A wafer pre-aligner measures the wafer's rim with an optical head that must not shift against the slide, as wafers go back within 0.1 mm. This post carries the head, about 0.7 kg, on the base plate. In mm: x from the post's middle, y from the face that bears the head, z from the base's top.

- Base: three M4 screws rise 10.5 at x -25, 0, 25, y 7.5. Two 3 mm pins stand 6 proud at x ±12.5, y 7.5.
- Head: its tail, 64 wide, lies against y 0, with M4 threads at x ±25, z 125 and 136, and holes for 3 mm pins at x ±20, z 130.5.
- A cable clip needs M3 on the left side at y 4, z 95.
- Room: the slide's carriage comes to y 19, and moving sheets pass at z 144.
- Clean enclosure, 15 to 40 °C; 300 a year.

The head hangs on a post of its own, pinned at both ends, so that it returns to its place after service. I mill the post from 6061-T6, 64 mm wide like the head's tail, and anodise it.

It is 142 mm high, 2 mm below the moving sheets, and 15 mm thick, which leaves 4 mm to the carriage. The head's screws go in from the carriage's side, so their heads are sunk 7 mm; 8 mm of metal remains under them.

The base's pins slip into 3.05 mm holes, 8 mm deep. The head's pins are pressed into the post, in 2.98 mm holes.

A window of 28 x 78 mm takes out about 86 g. The two legs beside it are still 18 x 15 mm each: the head's 7 N, with its overhang, makes about 0.1 MPa, so strength does not decide the section. The foot's M4 taps have 12 mm of full thread and 5.5 mm of metal on each side.

CAD program (build123d, mm):

```python
"""Sensor post. Here the face that bears the head lies at y = 31, and the base's top at z = 10."""

import math
from build123d import *

UP = (0, 0, 1)
RIGHT = (1, 0, 0)
FRONT = (0, -1, 0)
BACK = (0, 1, 0)
CUT = Mode.SUBTRACT
BASE_T = 10
THREAD = {2.5: (0.45, 2.9, 5, 5.6), 3: (0.5, 3.4, 6.2, 6.72), 4: (0.7, 4.5, 8, 8.96)}
DRILL_POINT = math.tan(math.radians(20)) / 2  # height of a 140 degree point, as a share of the diameter
TAP_SHORT = 6
DOWEL_D = 3
DOWEL_TIGHT = 2.98
DOWEL_SLIP = 3.05
TOWER_W = 64
TAIL_END = 31
POST_T = 15
POST_TOP = 152
POST_SINK = 7
POST_CLIP_AT = (TAIL_END + 4, 105)
POST_WINDOW_W, POST_WINDOW_ZS, POST_R = 28, (40, 118), 8


def row(count, pitch, middle=0):
    return [middle + (k - (count - 1) / 2) * pitch for k in range(count)]


def pair(pitch, middle=0):
    return row(2, pitch, middle)


def grid(us, vs):
    return [(u, v) for u in us for v in vs]


def at_z(points, z):
    return [(x, y, z) for x, y in points]


def at_y(points, y):
    return [(x, y, z) for x, z in points]


def at_x(points, x):
    return [(x, y, z) for y, z in points]


POST_Y = TAIL_END + POST_T / 2
POST_HOLES, POST_DOWELS = grid(row(3, 25), [POST_Y]), grid(pair(25), [POST_Y])
TAIL_HOLES, TAIL_DOWELS = grid(pair(50), (135, 146)), grid(pair(40), [140.5])


def facing(point, way):
    return Plane(point, x_dir=BACK if way[0] else RIGHT, z_dir=way)


def block(xs, ys, zs, mode=Mode.ADD, radius=0, along=UP):
    """A rectangle extruded between limits, its corners rounded as seen along an axis."""
    dx, dy, dz = (abs(high - low) for low, high in (xs, ys, zs))
    wide, high, deep = {UP: (dx, dy, dz), RIGHT: (dy, dz, dx), FRONT: (dx, dz, dy)}[along]
    with BuildSketch(facing([sum(limits) / 2 for limits in (xs, ys, zs)], along)) as outline:
        RectangleRounded(wide, high, radius) if radius else Rectangle(wide, high)
    extrude(outline.sketch, deep / 2, both=True, mode=mode)


def rods(points, way, d, length, mode=Mode.ADD):
    with Locations(*[facing(point, way) for point in points]):
        Cylinder(d / 2, length, align=(Align.CENTER, Align.CENTER, Align.MIN), mode=mode)


def drilled(points, way, d, deep):
    rods(points, way, d, deep, CUT)


def coned(points, way, mouth, d, deep, start=0):
    with Locations(*[facing(point, way).offset(start) for point in points]):
        Cone(mouth / 2, d / 2, deep, align=(Align.CENTER, Align.CENTER, Align.MIN), mode=CUT)


def blind(points, way, d, deep):
    """A hole that ends in the point of a 140 degree drill."""
    drilled(points, way, d, deep)
    coned(points, way, d, 0, DRILL_POINT * d, deep)


def tapped(points, way, size, deep):
    pitch = THREAD[size][0]
    blind(points, way, size - pitch, deep + 2 * pitch)
    drilled(points, way, size, deep)


def cleared(points, way, size, deep):
    drilled(points, way, THREAD[size][1], deep)


def counterbored(points, way, size, deep, sink):
    cleared(points, way, size, deep)
    drilled(points, way, THREAD[size][2], sink)


ys = (TAIL_END, TAIL_END + POST_T)
with BuildPart() as post:
    block(pair(TOWER_W), ys, (BASE_T, POST_TOP))
    block(pair(POST_WINDOW_W), ys, POST_WINDOW_ZS, CUT, POST_R, FRONT)
    tapped(at_z(POST_HOLES, BASE_T), UP, 4, 12)
    blind(at_z(POST_DOWELS, BASE_T), UP, DOWEL_D - 0.2, 9)
    drilled(at_z(POST_DOWELS, BASE_T), UP, DOWEL_SLIP, 8)
    counterbored(at_y(TAIL_HOLES, TAIL_END + POST_T), FRONT, 4, POST_T, POST_SINK)
    drilled(at_y(TAIL_DOWELS, TAIL_END), BACK, DOWEL_TIGHT, POST_T)
    tapped(at_x([POST_CLIP_AT], -TOWER_W / 2), RIGHT, 3, TAP_SHORT)

result = post.part
```
